A generator's control panel, a steel plate of 255 x 210 with its corners cut off by 11 at 45 degrees, needs a face that stays legible outdoors. Coordinates are from its centre, in mm. These pass through:

- socket bodies, 43 across: (-91.5, -17.5), (-27, -17.5), each with four M4 screws on a 38 square
- meter, 74 x 47: (-58.5, 63.5), M3 screws 42 either side
- round bodies: 12 at (6, 69.5), (15.5, -36.5), (39.5, -36.5); 16 at (88.5, 69.5); 20 at (25.5, 16.5); 6 at (60.5, -36.5)
- rocker, 12.7 x 18.9 under a 15 x 21 rim: (41, 69.5)
- dial shaft, 8: (89.5, 2.5), with 2.9 screws round it at radius 22.5, at 5, 125 and 240 degrees

The plate's screws, heads 9.1 across, bear on the plate at (±115, ±96). The dial's 58 mm knob points to 185, 130 and 75 degrees; mark these. 20,000 yearly.

The plate behind carries the loads, so this part only has to look right and last. Brushed stainless steel 430 needs no paint that could wear off, and 0.46 mm is enough for a skin glued to a plate. A progressive die cuts the outline and all openings.

It measures 249 x 204 mm, which leaves a 3 mm border of plate along the sides. Its corners are cut back by 15 mm, which leaves 7 mm of plate there. The 13 mm clearances for the plate's screws open into those cuts, so the 9.1 mm heads bear on the plate and never pinch the skin.

Openings are slightly larger than the bodies, and smaller than the rim where a body has one: 45 mm for the sockets, and 13 x 20.4 under the rocker's 15 x 21 rim.

The dial's places are pressed in as marks 6 mm long, 1.2 wide and 0.2 deep. They start 33 mm from the shaft's centre, 4 mm outside the knob, so the knob doesn't hide them, and they can't rub off as print can.

The model, in CadQuery:

```python
"""Fascia."""

from math import cos, radians, sin
import cadquery as cq

FASCIA_T = 0.46
FASCIA = (124.5, 102, 15)
PANEL_SCREWS = [(x, y) for x in (-115, 115) for y in (-96, 96)]
SOCKETS, SOCKET_PITCH = [(-91.5, -17.5), (-27, -17.5)], 38
SOCKET_SCREWS = [(x + i * SOCKET_PITCH / 2, y + j * SOCKET_PITCH / 2) for x, y in SOCKETS for i in (-1, 1) for j in (-1, 1)]
METER, METER_SIZE, METER_PITCH = (-58.5, 63.5), (74, 47), 84
METER_SCREWS = [(METER[0] + s * METER_PITCH / 2, METER[1]) for s in (-1, 1)]
RESET, ROCKER, START, USB = (6, 69.5), (41, 69.5), (88.5, 69.5), (25.5, 16.5)
JACKS, EARTH = [(15.5, -36.5), (39.5, -36.5)], (60.5, -36.5)
DIAL = (89.5, 2.5)
DIAL_TILT = 5
DIAL_STEP = 55
SHAFT_D = 8
WORKS_SCREW_R = 22.5
WORKS_SCREW_ANGLES = (0, 120, 235)


def polar(r, angle):
    return r * cos(radians(angle)), r * sin(radians(angle))


def both(half):
    """An outline from its right half, which runs upward."""
    return half + [(-x, y) for x, y in reversed(half)]


def octagon(w, h, c):
    return both([(w - c, -h), (w, c - h), (w, h - c), (w - c, h)])


WORKS_SCREWS = [(DIAL[0] + x, DIAL[1] + y) for x, y in (polar(WORKS_SCREW_R, a + DIAL_TILT) for a in WORKS_SCREW_ANGLES)]
PANEL_HOLES = [(SOCKETS, 45), ([RESET, *JACKS], 12.2), ([START], 16.2), ([USB], 20.2), ([EARTH], 6.4), ([DIAL], SHAFT_D + 0.4), (METER_SCREWS + WORKS_SCREWS, 3.4)]
FASCIA_WINDOWS = [(METER, METER_SIZE[0] + 0.6, METER_SIZE[1] + 0.6), (ROCKER, 13, 20.4)]
TICK = (6, 1.2)
TICK_R = 36

fascia = cq.Workplane("XY").polyline(octagon(*FASCIA)).close().extrude(-FASCIA_T).edges("|Z").fillet(3)

for places, d in PANEL_HOLES + [(PANEL_SCREWS, 13), (SOCKET_SCREWS, 4.5)]:
    fascia = fascia.cut(cq.Workplane("XY").pushPoints(places).circle(d / 2).extrude(-FASCIA_T))

for at, w, h in FASCIA_WINDOWS:
    window = cq.Workplane("XY").center(*at).rect(w, h).extrude(-FASCIA_T).edges("|Z").fillet(1)
    fascia = fascia.cut(window)

ticks = (
    cq.Workplane("XY", origin=(*DIAL, 0))
    .polarArray(TICK_R, 180 + DIAL_TILT, -DIAL_STEP, 3, fill=False)
    .rect(*TICK)
    .extrude(-0.2)
)

result = fascia.cut(ticks)
```
